This is the piston of a double-acting air cylinder, with a 55 mm bore and 16.4 mm stroke, at 5 to 7 bar.

Heights are from the cylinder's floor with the piston resting on it. The cover's inner face is at 41 mm and is the other stop, within a 46 mm circle. Outside that circle the cover comes down to 36 mm. A well in its middle, 18 mm wide and 6.5 deep, clears the rod's end and a nut. Air enters through the floor, 22 mm from the axis. The steel rod is 9.95 mm in diameter up to 6.5 mm, tapers to 8.8 mm at 8.5 mm, and is M8 from 11 to 30 mm.

The piston must be adjustable along the rod by a millimetre or so, then locked with a nut. The rod ends in a bellows that must not be twisted. Air must not leak along the rod.

The piston carries a ring magnet, 44 x 54 x 5 mm, that a switch reads through the cylinder's wall. Full thrust is 1,660 N. 400 a year.

Cover at 41 mm less 16.4 of stroke makes the piston 24.6 mm long. I turn it from 6061-T6, which is light and doesn't disturb the magnet. The magnet is glued round a 43.8 mm boss, on the shoulder of the 54.6 mm skirt.

A 50 x 2.5 O-ring seals the bore. Its groove floor is 50.8 mm, which squeezes it 16%. A PTFE ring in a 3 mm groove guides the piston, so aluminium doesn't touch aluminium. On the floor only a hub stands, 20 mm wide and 0.5 high, so air gets under the whole face at once.

The rod enters a 10 mm socket, 10.5 deep. That leaves 2 mm beyond its end, of which adjustment can use 1.1 mm: at full stroke the rod's end is at 46.4 mm, and the floor of the cover's well is at 47.5 mm. A groove in the socket holds a 10 x 2 O-ring against leaks along the rod. M8 thread fills the remaining 14.1 mm.

Two 4.2 mm holes, 33 mm apart, take a pin spanner. It holds the piston while the nut is tightened, so no torque reaches the bellows.

CAD program (build123d, mm):

```python
"""Piston."""

from build123d import *

CYLINDER_L = 54.5
BORE_D = 55
BASE_T = 13.5
STROKE = 16.4
PISTON_D, SKIRT_L, HUB_D, HUB_L, PISTON_SOCKET = 54.6, 14, 20, 0.5, 10.5
HOLD_D, HOLD_DEPTH, HOLD_SPAN = 4.2, 5, 33  # a pin spanner holds the piston against its jam nut
WEAR_AT, WEAR_W, WEAR_T = 7, 3, 1.5
MAGNET = (44, 54, 5)
PISTON_L = CYLINDER_L - BASE_T - STROKE  # drawn out, the piston's boss is level with the cylinder's rim
PISTON_GROOVE = (2.2, 3.4, 50.8)
ROD_GROOVE = (7, 2.65, 13.3)
TOP_GROOVE = (2, *ROD_GROOVE[1:])
SLIP = 0.1
ROD_D = 10
NUT_D = 8
UP, DOWN = (Align.CENTER, Align.CENTER, Align.MIN), (Align.CENTER, Align.CENTER, Align.MAX)


def half_section(*points):
    """The sketch of a turned piece, from diameters and heights."""
    with BuildSketch(Plane.XZ) as sketch:
        Polygon(*[(d / 2, z) for d, z in points], align=None)
    return sketch.sketch


def groove_section(start, width, floor, mouth):
    return half_section((floor, start), (mouth, start), (mouth, start + width), (floor, start + width))


with BuildPart() as piston:
    with Locations((0, 0, SKIRT_L)):
        Cylinder(PISTON_D / 2, SKIRT_L - HUB_L, align=DOWN)
    chamfer(piston.edges().filter_by(GeomType.CIRCLE), 0.3)
    Cylinder(HUB_D / 2, HUB_L, align=UP)
    with Locations((0, 0, PISTON_L)):
        Cylinder(MAGNET[0] / 2 - SLIP, PISTON_L - SKIRT_L, align=DOWN)
        Hole(NUT_D / 2)
        with GridLocations(HOLD_SPAN, 0, 2, 1):
            Hole(HOLD_D / 2, HOLD_DEPTH)
    Hole(ROD_D / 2, PISTON_SOCKET)
    chamfer(piston.edges().group_by(Axis.Z)[0].sort_by(SortBy.LENGTH)[0], 0.4)
    revolve(groove_section(*TOP_GROOVE, 0), mode=Mode.SUBTRACT)
    revolve(groove_section(*PISTON_GROOVE, BORE_D), mode=Mode.SUBTRACT)
    revolve(groove_section(WEAR_AT, WEAR_W, BORE_D - 2 * WEAR_T, BORE_D), mode=Mode.SUBTRACT)

result = piston.part
```
